A stepper turns a lead screw of 10 mm lead, and nobody notices if it stalls. A slotted optical switch beside the screw should see it turning; this part interrupts its beam.
- Pulses: at least one for each millimetre of travel, at up to 480 rpm.
- Screw: 9.96 mm outside, nothing to key onto. The part is slid on from the end and set along the screw to suit the switch.
- Switch, measured from the screw's axis: its fork starts at 12.2 mm and its floor is at 20.5 mm. The gap is 3.2 mm wide, and its middle is the datum along the screw.
- Along the screw: a bearing housing ends 7 mm behind the datum, and a moving nut's screws come to 12 mm ahead of it.
- It must block infrared light. 150 a year.

One pulse a millimetre on a 10 mm lead means ten slots a turn. At 480 rpm that is 80 pulses a second, easy for the switch.

Disc and hub are turned in one piece from 6061-T6, so the disc runs true to the bore. The disc is 1.5 mm thick, which leaves 0.85 mm on each side in the fork. Its 36 mm diameter reaches 18 mm from the axis, 2.5 short of the fork's floor.

The slots are milled 4 mm wide, open at the rim and down to 12.5 mm from the axis. A beam anywhere from 14.5 to 18 mm from the axis sees their full width, so the switch must have its beam there. The teeth between them are wider than the slots, and solid metal blocks infrared.

The hub, 16 mm across and 8 long, points ahead, where there is more room: it ends 8.75 mm from the datum. An M3 set screw holds it on the screw.

The part in CadQuery (millimetres):

```python
"""Slotted disc. z points ahead along the screw; z = 0 is the disc's rear face, 0.75 behind the middle of the switch's gap."""

import cadquery as cq

LEAD_IN = 0.4
LEAD_D = 10
STOP_D, STOP_L = 16, 8
DISC_D = 36
DISC_T = 1.5
DISC_SLOTS = 10
DISC_SLOT_W = 4
DISC_SLOT_R = 14.5

part = (
    cq.Workplane("XY")
    .circle(DISC_D / 2)
    .extrude(DISC_T)
    .polarArray(DISC_D / 2, 0, 360, DISC_SLOTS)
    .slot2D(DISC_D - 2 * DISC_SLOT_R + DISC_SLOT_W, DISC_SLOT_W)
    .cutBlind(DISC_T)
)
part = part.union(cq.Workplane("XY").circle(STOP_D / 2).extrude(DISC_T + STOP_L))
part = part.faces(">Z").workplane(origin=(0, 0, 0)).hole(LEAD_D)
part = part.faces(">Z").edges(cq.selectors.RadiusNthSelector(0)).chamfer(LEAD_IN)
part = part.cut(
    cq.Workplane("YZ", origin=(0, 0, DISC_T + STOP_L / 2)).circle(3 / 2).extrude(STOP_D / 2)
)

result = part
```
